Design the case for a pump's drive board, hung in a bay under the pump's base. The origin is the pump's axis at its underside; z is up.
- Bay: z 0 to a roof at 37.5, from x = 7 out to the pump's outline, Ø159.5 with flats at ±72.5. A boss Ø62 on the axis and a 16 wide leg, round-ended from x = 54 outward, pass through it. The bay's two corners between the boss and the wall at x = 7 are rounded to R10.
- M4 threads in the roof: (15, ±50) and (62, −16.5).
- Board: underside at z 22, M3 × 8 screws at (30, ±57) and (57, 17.5), fitted from above.
- Cable gland M16 × 1.5 on the +y flat, x 20.5, z 26; seat Ø20. It earths the cable's screen.
- Socket M8 × 0.5 on the +x flat, y 21, z 28; seat Ø12.
- Five Ø3 light pipes, z 24, at 32° to 52.8°.

The case carries only itself and the cable, and sheds the board's heat. 1,500 a year.

The plan bends round a boss and a leg, and 1,500 a year carries a die. So it is cast in A380, which also conducts heat and earths the screen.

It is a tray, open toward the roof, with 2.5 walls and 1.5° of draft. It keeps 0.5 from the bay's walls and reaches down to z 10, with six short fins below. A rim follows the pump's outline. Under it the wall stands 2.5 back, and ribs and pads fill that step.

The M4 screws sit in Ø8 wells under 4 mm of metal. Three bosses rise to z 22 for the board.

Draft would tilt the gland and socket, so their pads get milled seats, square to the threads. About 4.6 of metal is left for the gland's thread. The powder coat is masked at rim, seats and threads, to keep the earth path bare.

CAD program (FreeCAD, mm):

```python
"""Drive housing."""

import FreeCAD as App
import Part
from FreeCAD import Vector
import math

M3 = (3, 0.5)
GLAND_THREAD, SOCKET_THREAD = (16, 1.5), (8, 0.5)
BODY_D = 159.5
FLATS = 145
MOUNT_R = 62
LEG_W = 16
DRIVE_X, DRIVE_TOP, BOSS_D, BAY_R = 7, 37.5, 62, 10
CASE_Z, CASE_WALL, CASE_GAP, DRAFT = 10, 2.5, 0.5, 1.5
RIB, RIB_W, RIB_PITCH, RIB_ANGLE, PAD_X, PAD_W = 2.5, 3, 7, 5.2, 18, 15
FINS = [(13 + 8 * i, 67 - 5 * i) for i in range(3)]  # x, outer end
CASE_SCREWS, CASE_SEAT, CASE_BOSS = [(15, -50), (15, 50), (62, -16.5)], DRIVE_TOP - 4, 12.5
BOARD_SCREWS = [(30, -57), (30, 57), (57, 17.5)]
BOARD_Z = 22
BOARD_TAP = 7.5
GLAND_X, GLAND_Z, GLAND_PAD, GLAND_SEAT = 20.5, 26, 20, 20
SOCKET_Y = 21
SOCKET_Z = 28
SOCKET_SEAT = 12
SEAT_DEPTH = 0.7
LAMP_D = 2.9
LAMP_Z = 24
LAMPS = [45 + RIB_ANGLE * (i - 2.5) for i in range(5)]
RIBS = [*[(0, FLATS / 2, SOCKET_Y + side * RIB_PITCH / 2, RIB_W) for side in (-1, 1)], (0, FLATS / 2, -SOCKET_Y, PAD_W),
        *[(45 * side + RIB_ANGLE * i, BODY_D / 2, 0, RIB_W) for side in (-1, 1) for i in range(-3, 4)],
        (90, FLATS / 2, -PAD_X, PAD_W), (90, FLATS / 2, -PAD_X - 11.5, RIB_W),
        (-90, FLATS / 2, GLAND_X, GLAND_PAD)]  # ribs and pads from below: angle, reach, shift, width


def radial(angle, r, z, shift=0):
    """A place on the side of the pump: z points outward."""
    turn = App.Placement(Vector(), App.Rotation(Vector(0, 0, 1), angle))
    return turn * App.Placement(Vector(r, shift, z), App.Rotation(Vector(0, 1, 0), 90))


def under(x, y, z):
    return App.Placement(Vector(x, y, z), App.Rotation(Vector(1, 0, 0), 180))


GLAND = radial(90, FLATS / 2 - SEAT_DEPTH, GLAND_Z, -GLAND_X)
SOCKET = radial(0, FLATS / 2 - SEAT_DEPTH, SOCKET_Z, SOCKET_Y)
ENTRIES = [(GLAND, GLAND_THREAD, GLAND_SEAT), (SOCKET, SOCKET_THREAD, SOCKET_SEAT)]


def bore(place, d, depth):
    return Part.makeCylinder(d / 2, depth, place.Base, place.Rotation.multVec(Vector(0, 0, -1)))


def core_size(thread):
    return round(thread[0] - thread[1], 1)


def tapped(place, thread, depth):
    return [bore(place, thread[0], depth), bore(place, core_size(thread), depth + 3 * thread[1])]


def path(points):
    """A closed row of lines and arcs through corner, middle, corner, middle and so on."""
    edges = []
    for a, middle, b in zip(points[::2], points[1::2], points[2::2] + points[:1]):
        straight = (a + b - middle * 2).Length < 1e-5
        edges.append((Part.LineSegment(a, b) if straight else Part.Arc(a, middle, b)).toShape())
    return edges


def slot(a, b, width):
    """A slot with its ends round a and b."""
    along = (b - a) * (width / 2 / (b - a).Length)
    side = Vector(-along.y, along.x, 0)
    middle = (a + b) * 0.5
    return path([a - side, middle - side, b - side, b + along, b + side, middle + side, a + side, a - along])


def slab(edges):
    """A plan as a plate 1 mm thick."""
    return Part.Face(Part.Wire(edges)).extrude(Vector(0, 0, 1))


def border(plate):
    """The plan of a plate, drawn anticlockwise."""
    wire = min(plate.Faces, key=lambda f: f.CenterOfMass.z).OuterWire
    points = []
    for v, e in zip(wire.OrderedVertexes, wire.OrderedEdges):
        points += [v.Point, e.valueAt((e.FirstParameter + e.LastParameter) / 2)]
    if sum(p.x * q.y - p.y * q.x for p, q in zip(points, points[1:] + points[:1])) < 0:
        points = points[:1] + points[:0:-1]
    return path(points)


def inward(edge, u):
    """The direction into the plan, which lies on the left of its edges."""
    along = edge.tangentAt(u)
    return Vector(-along.y, along.x, 0)


def rounded(edges, r):
    """The plan with its sharp corners filleted."""
    spans = [[e.FirstParameter, e.LastParameter] for e in edges]
    fillets = []
    for i, b in enumerate(edges):
        a = edges[i - 1]
        u, v = a.LastParameter, b.FirstParameter
        fillet = []
        if a.tangentAt(u).getAngle(b.tangentAt(v)) > math.radians(5):
            side = math.copysign(r, a.tangentAt(u).cross(b.tangentAt(v)).z)
            centre = a.valueAt(u)
            for _ in range(20):  # move the centre until it is r away from both edges
                na, nb = inward(a, u), inward(b, v)
                da = side - (centre - a.valueAt(u)).dot(na)
                db = side - (centre - b.valueAt(v)).dot(nb)
                step = Vector(da * nb.y - db * na.y, db * na.x - da * nb.x, 0)
                centre = centre + step * (1 / na.cross(nb).z)
                u, v = a.Curve.parameter(centre), b.Curve.parameter(centre)
            middle = centre - (na + nb) * (side / (na + nb).Length)
            fillet = [Part.Arc(a.valueAt(u), middle, b.valueAt(v)).toShape()]
            spans[i - 1][1], spans[i][0] = u, v
        fillets.append(fillet)
    result = []
    for e, (u, v), fillet in zip(edges, spans, fillets):
        result += fillet + [e.Curve.toShape(u, v)]
    return result


def drafted(edges, top, depth):
    """A plan seen from below, pulled down from the height top and narrowing by the draft."""
    wires = []
    for z in (0, depth):
        points = []
        for e in edges:
            for u in (e.FirstParameter, (e.FirstParameter + e.LastParameter) / 2):
                points.append(e.valueAt(u) + inward(e, u) * (z * math.tan(math.radians(DRAFT))) + Vector(0, 0, z))
        wires.append(Part.Wire(path(points)))
    solid = Part.makeLoft(wires, True, True)
    solid.Placement = under(0, 0, top)
    return solid


def drive_bay(gap=0):
    """The room under the base that the drive takes, round the bearing boss and the leg."""
    bay = Part.makeBox(BODY_D, BODY_D + 30, 1, Vector(DRIVE_X + gap, -BODY_D / 2 - 15, 0))
    # only the round end of this slot reaches the bay
    bay = bay.cut(slab(slot(Vector(-BOSS_D, 0, 0), Vector(0, 0, 0), BOSS_D + 2 * gap)))
    # the outer corners lie beyond the pump
    bay = slab(rounded(border(bay), BAY_R))
    return bay.cut(slab(slot(Vector(MOUNT_R, 0, 0), Vector(MOUNT_R + 2 * LEG_W, 0, 0), LEG_W + 2 * gap)))


def drive_outline(outer, inner):
    """The drive's plan, set in from the pump's outside and from the base's walls."""
    flats = FLATS - 2 * outer
    plan = drive_bay(CASE_GAP + inner)
    plan = plan.common(Part.makeCylinder(BODY_D / 2 - outer, 1))
    plan = plan.common(Part.makeBox(flats, flats, 1, Vector(-flats / 2, -flats / 2, 0)))
    return rounded(border(plan), 2)


def post(x, y, d, z_small, z_large):
    """A drafted boss or cored hole, d at its small end."""
    height = abs(z_large - z_small)
    return Part.makeCone(d / 2, d / 2 + height * math.tan(math.radians(DRAFT)), height,
                         Vector(x, y, z_small), Vector(0, 0, z_large - z_small))


def drive_casting():
    floor, depth = CASE_Z + CASE_WALL, DRIVE_TOP - CASE_Z

    bosses = []
    for (x, y), reach in zip(CASE_SCREWS, (-CASE_BOSS, -CASE_BOSS, CASE_BOSS)):
        bosses.append(slab(slot(Vector(x, -y, 0), Vector(x + reach, -y, 0), CASE_BOSS)))
    plan = slab(drive_outline(RIB + CASE_WALL, CASE_WALL)).cut(bosses)
    room = drafted(rounded(border(plan), 2), DRIVE_TOP, depth - CASE_WALL)
    room = room.makeFillet(0.8, [e for e in room.Edges if e.CenterOfMass.z < floor + 0.01])

    # the rim stands out over the ribbed case, which fills the middle
    rim = drafted(drive_outline(0, 0), DRIVE_TOP, CASE_WALL)
    rim = rim.cut(Part.makeCylinder(FLATS / 2 - 2 * RIB, DRIVE_TOP + 1))

    ribs = []
    for angle, r, shift, width in RIBS:
        rib = Part.makeBox(2 * RIB, width, 1, Vector(r - 2 * RIB - 0.1, shift - width / 2, 0))
        ribs.append(rib.rotated(Vector(0, 0, 0), Vector(0, 0, 1), angle))
    ribbed = slab(drive_outline(RIB, 0)).multiFuse(ribs).removeSplitter()
    case = drafted(rounded(border(ribbed), 0.8), DRIVE_TOP, depth)

    fins = []
    half = (8 - RIB) / 2
    for x, end in FINS:
        for y in (end - 4, 4 - end):
            fins.append(drafted(slot(Vector(x, y - half, 0), Vector(x, y + half, 0), RIB), CASE_Z, CASE_Z - 1))

    casting = case.multiFuse([*rim.Solids, *fins]).removeSplitter()
    casting = casting.cut(room)
    casting = casting.cut([post(x, y, 8, CASE_SEAT, CASE_Z) for x, y in CASE_SCREWS])
    casting = casting.multiFuse([post(x, y, 6, BOARD_Z, floor) for x, y in BOARD_SCREWS])
    return casting.removeSplitter()


holes = []
for x, y in CASE_SCREWS:
    holes.append(bore(App.Placement(Vector(x, y, DRIVE_TOP), App.Rotation()), 4.5, DRIVE_TOP - CASE_SEAT))
for x, y in BOARD_SCREWS:
    holes += tapped(App.Placement(Vector(x, y, BOARD_Z), App.Rotation()), M3, BOARD_TAP)
for place, size, seat in ENTRIES:
    holes.append(Part.makeCylinder(seat / 2, SEAT_DEPTH, place.Base, place.Rotation.multVec(Vector(0, 0, 1))))
    holes.append(bore(place, size[0], 7))
for angle in LAMPS:
    holes.append(bore(radial(angle, BODY_D / 2, LAMP_Z), LAMP_D, 7))

result = drive_casting().cut(holes).removeSplitter()
Part.show(result)
```
